The outer cover of a benchtop pulse generator. Millimetres: x from the middle, y from its front edge, z from the bench.
- At most 420×380×300; screen readable sitting or standing.
- Base: rim 367×322 at z 62, with upward M4 screws at x 0, ±120, y 12.5; side vents at y 47–163.4, z 20–57, rear edge sloping forward at 40°, stay open.
- Rear plate: 330 wide, z 25–216, outer face y 327, leaning forward 0.6°; M4 nuts at x ±158, z 45, 120, 195.
- Bezel: flange 254×158 over 1.5 foam squeezed to 1; frame 238.2×146.2, bosses to 246.8×115.8; three hooks each at top and bottom, 147.2 across their stems, catching behind a 3 mm wall; centre x −43, z 179.
- Socket panel: 72×32, 1.5 lip leaning 17° to horizontal sockets, body 69×29; centre x 137.5, z 120.
- Handles: pockets 76×30, bosses 7.2 at ±42.75; centre y 213, z 186; 200 N upward each.
- Warning film: 80×86×0.5, beside the screen.
- Wiped with ethanol, 10–40 °C. 1,000 a year; tooling over three years.

Screen, sockets, handles and rear plate all meet in this piece, so one injection moulding in PC-ABS V0 gives every seat in one shot. Walls are 3 mm, the upright ones with 0.6° of draft.

The face leans 17°, for eyes at sitting and standing height. Round the window it is sunk 1 mm: the bezel's flange lands on the wall beyond, which stops the foam at 1 mm. The socket panel drops into a step 1.5 mm deep, and the film into one of 0.5, so both lie flush.

Each handle opening is 76.5 x 30.5 mm, and its upper edge carries the pocket: 200 N / (68 × 2 mm) = 1.5 MPa.

The skirt overlaps the base, with a notch in each side for the vents. The notch ends at y 164, 0.6 mm behind the rearmost slot; if it ended at y 162, it would cover 1.4 mm of that slot's 3.2 mm. Three bosses hang from the ledge to z 62, with 5.6 mm seats for heat-set M4 inserts. The rear opening ends at z 204, so the wall laps the plate by 12 mm.

The part in CadQuery (millimetres):

```python
"""Shell."""

import math
import cadquery as cq

W, D, H, WALL = 375, 330, 272, 3
DRAFT = 0.6  # of the upright walls
SHUT_OFF = 3  # lean of the edges where the mould's halves shut on each other
COVE = 1  # radius at the root of a wall
SKIRT_Z, LEDGE_Z, CREASE_Y, CREASE_Z, LEAN = 20, 71, 14, 91, 17
TOWER_X, SHOULDER_Z, STEP_Z = 101, 237, 150
EDGE_R, CORNER_R, ROOT_R, REAR_R = 15, 13, 1.5, 4
JOG_X, JOG_Z = -87, 36  # the skirt steps up at 45 degrees toward the left
NOTCH_Y0, NOTCH_Y1, NOTCH_Z, SLANT = 42, 164, 57, 40  # the base's vents end at y 163.4
NOTICE_X, NOTICE_Z, NOTICE_W, NOTICE_H, NOTICE_R, NOTICE_BACK, FILM = 143.3, 193.5, 80, 86, 13, 15.5, 0.5
HATCH_W, HATCH_Z = 300, 204  # opening for the rear plate
RIB_XS = (-120, 0, 120)
POST_Y = 12.5
RIM_Z = 62
SCREEN_X = -43
SCREEN_Z = 179
BEZEL_W = 254
BEZEL_H = 158
BEZEL_R = 13
LCD_W = 235
LCD_H = 143
WINDOW_W = LCD_W + 3.8
WINDOW_H = LCD_H + 4
EARS_W = 247
EARS_H = 122
SEAL_GAP = 1
OPENING_H = WINDOW_H + 0.6  # of the window, at the back of the wall
SOCKET_X = 137.5
SOCKET_Z = 120
PANEL_W = 72
PANEL_H = 32
PANEL_LIP = 1.5
HANDLE_Y = 213
HANDLE_Z = 186
POCKET_W = 72
POCKET_H = 26
POCKET_WALL = 2
HANDLE_SCREWS = 85.5
SHELL_SCREWS = [(x, y) for x in (-158, 158) for y in (25, 100, 175)]
TAPER, RUN = math.tan(math.radians(DRAFT)), math.tan(math.radians(LEAN))
face_y = lambda z: CREASE_Y + (z - CREASE_Z) * RUN
half_w = lambda z: W / 2 - (z - SKIRT_Z) * TAPER
on_face = lambda x, z, back=0: cq.Plane((x, face_y(z) + back * math.hypot(1, RUN), z), (1, 0, 0), (0, -1, RUN))
SCREEN, NOTICE = on_face(SCREEN_X, SCREEN_Z), on_face(NOTICE_X, NOTICE_Z, NOTICE_BACK)
SOCKETS = cq.Plane((SOCKET_X, face_y(SOCKET_Z), SOCKET_Z), (1, 0, 0), (0, -1, 0))
SIDES = [cq.Plane((s * half_w(HANDLE_Z), HANDLE_Y, HANDLE_Z), (0, s, 0), (s, 0, TAPER)) for s in (-1, 1)]
REAR = cq.Plane((0, D - WALL, SKIRT_Z), (-1, 0, 0), (0, 1, TAPER))


def core_pin(d, depth):
    """A drafted hole of mean diameter d, from its mouth at z = 0 upward."""
    return cq.Workplane(obj=cq.Solid.makeCone(d / 2 + depth / 2 * TAPER, d / 2 - depth / 2 * TAPER, depth))


def rounded(w, h, r):
    return cq.Sketch().rect(w, h).vertices().fillet(r)


def extrude_along(sketch, plane, offset, vector):
    """A sketch at an offset from a plane, extruded along a vector that may be oblique to it."""
    placed = sketch.moved(plane.location * cq.Location((0, 0, offset)))
    return cq.Workplane(obj=cq.Compound.makeCompound([cq.Solid.extrudeLinear(face, vector) for face in placed]))


def front_block(right_z, root_r, inset, start_y, depth):
    """The case from the front: the tall block, and the lower part at its right."""
    tower = lambda z: TOWER_X - (z - SHOULDER_Z) * TAPER
    is_root = lambda e: math.hypot(e.Center().x - TOWER_X, e.Center().z - right_z) < EDGE_R / 2
    outline = (
        cq.Workplane("XZ", origin=(0, start_y, 0))
        .polyline([(-half_w(0), 0), (half_w(0), 0), (half_w(right_z), right_z), (tower(right_z), right_z), (tower(H), H), (-half_w(H), H)])
        .close()
    )
    if inset:
        outline = outline.offset2D(-inset, "intersection")
    return (
        outline.extrude(-depth)
        .edges("|Y").filter(lambda e: e.Center().z > LEDGE_Z and not is_root(e)).fillet(EDGE_R - inset)
        .edges("|Y").filter(is_root).fillet(root_r + inset)
    )


def case(inset=0):
    """The shell as a solid block; with an inset, the room inside it."""
    before_notice = cq.Workplane(NOTICE).workplane(offset=-inset).rect(4 * H, 4 * H).extrude(2 * H)
    rear_y = lambda z: D - (z - SKIRT_Z) * TAPER
    profile = (
        cq.Workplane("YZ")
        .polyline([(-SKIRT_Z * TAPER, 0), (rear_y(0), 0), (rear_y(2 * H), 2 * H), (face_y(2 * H), 2 * H), (CREASE_Y, CREASE_Z), ((LEDGE_Z - SKIRT_Z) * TAPER, LEDGE_Z)])
        .close()
    )
    if inset:
        profile = profile.offset2D(-inset, "intersection")
    body = (
        front_block(SHOULDER_Z, ROOT_R, inset, 0, 2 * D)
        .cut(before_notice)
        .union(front_block(STEP_Z, EDGE_R, inset, -WALL, D / 2))
        .intersect(profile.extrude(W, both=True))
    )
    body = body.edges().filter(lambda e: e.Center().y < 2 * WALL and SKIRT_Z < e.Center().z < RIM_Z).fillet(CORNER_R - inset)
    body = body.edges().filter(lambda e: e.Center().y > D - EDGE_R and e.Center().z > SKIRT_Z).fillet(REAR_R - inset)
    leaning = body.faces("%PLANE").filter(lambda f: f.Center().z > LEDGE_Z and f.normalAt().y < -0.5)
    if inset:  # the corners behind face, ledge and notice panel are rounded with half the wall
        return leaning.edges().fillet(inset / 2)
    # the root of the step before the notice panel
    return (
        leaning.filter(lambda f: f.Center().x > TOWER_X)
        .edges()
        .filter(lambda e: e.Center().z < SHOULDER_Z - EDGE_R and e.Center().x < W / 2 - WALL)
        .fillet(COVE)
    )


def under_skirt():
    """All that lies below the shell's stepped lower edge, with the side notches and the rear opening."""
    rise = NOTCH_Z - SKIRT_Z
    below = cq.Workplane("XY", origin=(0, D / 2, SKIRT_Z)).rect(2 * W, 2 * D).extrude(-H)
    jog = (
        cq.Workplane("XZ", origin=(0, NOTCH_Y0 + WALL, 0))
        .polyline([(-W, SKIRT_Z), (JOG_X, SKIRT_Z), (JOG_X - JOG_Z + SKIRT_Z, JOG_Z), (-W, JOG_Z)])
        .close()
        .extrude(D / 2)
    )
    notches = (
        cq.Workplane("YZ")
        .polyline([(NOTCH_Y0, SKIRT_Z), (NOTCH_Y1, SKIRT_Z), (NOTCH_Y1 - rise / math.tan(math.radians(SLANT)), NOTCH_Z), (NOTCH_Y0 + rise * math.tan(math.radians(SHUT_OFF)), NOTCH_Z)])
        .close()
        .extrude(W, both=True)
    )
    top_w = HATCH_W - 2 * (HATCH_Z - SKIRT_Z) * math.tan(math.radians(SHUT_OFF))
    hatch = (
        cq.Workplane("XZ", origin=(0, D - EDGE_R, 0))
        .polyline([(-HATCH_W / 2, SKIRT_Z), (HATCH_W / 2, SKIRT_Z), (top_w / 2, HATCH_Z), (-top_w / 2, HATCH_Z)])
        .close()
        .extrude(-D / 2)
        .edges("|Y and >Z")
        .fillet(6)
    )
    return below.union(jog).union(notches).union(hatch)


def notice_outline(margin=0):
    return (
        cq.Sketch()
        .rect(NOTICE_W + 2 * margin, NOTICE_H + 2 * margin)
        .vertices("(<X and <Y) or (>X and >Y)")
        .fillet(NOTICE_R + margin)
        .reset()
        .vertices("(<X and >Y) or (>X and <Y)")
        .fillet(1 + margin)
    )


def sloped_slot(less, top, bottom):
    """The socket panel's outline, less a margin, between two depths under the leaning face."""
    layer = cq.Workplane(on_face(SOCKET_X, SOCKET_Z, bottom)).rect(D, D).extrude(bottom - top)
    return cq.Workplane(SOCKETS).slot2D(PANEL_W - 2 * less, PANEL_H - 2 * less).extrude(D, both=True).intersect(layer)


def seal_outline():
    return rounded(BEZEL_W - 1, BEZEL_H - 2, BEZEL_R - 0.5)


def front_openings():
    """The screen's window and its seal's recess, the socket panel's stepped seat and the notice panel's recess, all straight from the front."""
    forward = cq.Vector(0, -1, 0)
    openings = sloped_slot(-0.2, -H / 2, PANEL_LIP).union(sloped_slot(PANEL_LIP - 0.2, 0, 2 * WALL))
    openings = openings.union(extrude_along(notice_outline(0.5), NOTICE, -FILM, forward * (H / 2)))
    for way in (SCREEN.zDir, forward):  # their upper edges are square to the face, and leave no feather edge
        for sketch, offset in (
            (rounded(WINDOW_W, OPENING_H, 1), -WALL - 0.5),
            (rounded(EARS_W + 0.2, EARS_H, 2), -WALL - 0.5),
            (seal_outline(), -SEAL_GAP),
        ):
            openings = openings.union(extrude_along(sketch, SCREEN, offset, way * (H / 2)))
    return openings


def handle_opening(side):
    """Its mouth is chamfered under the handle's flange, for the radius there."""
    out = cq.Vector(math.copysign(1, side.origin.x), 0, 0)
    seat = rounded(POCKET_W + 2 * POCKET_WALL + 0.5, POCKET_H + 2 * POCKET_WALL + 0.5, 4)
    mouth = cq.Workplane(side).workplane(offset=-COVE).placeSketch(seat).extrude(2 * COVE, taper=-45)
    rim = mouth.faces(cq.selectors.DirectionMinMaxSelector(out)).val()
    return (
        extrude_along(seat, side, -COVE, out * (-2 * WALL))
        .union(mouth)
        .union(cq.Workplane(obj=cq.Solid.extrudeLinear(rim, out * (H / 4))))
        .union(extrude_along(cq.Sketch().slot(HANDLE_SCREWS, 7.8), side, -2 * WALL, out * (H / 4)))
    )


def rear_holes():
    return extrude_along(cq.Sketch().push(SHELL_SCREWS).circle(5 / 2), REAR, -1, cq.Vector(0, H / 4, 0))


# bosses under the ledge, with seats for M4 heat-set inserts
boss = (
    cq.Workplane(obj=cq.Solid.makeCone(12 / 2, 13 / 2, 45))
    .cut(cq.Workplane("XY").circle(5.6 / 2).extrude(8.5))
    .cut(core_pin(5.1, 45))
)
room = case(WALL)
for x in RIB_XS:
    room = room.cut(boss.translate((x, POST_Y, RIM_Z)))

result = case().cut(room).cut(under_skirt()).cut(front_openings()).cut(rear_holes())
for side in SIDES:
    result = result.cut(handle_opening(side))
```
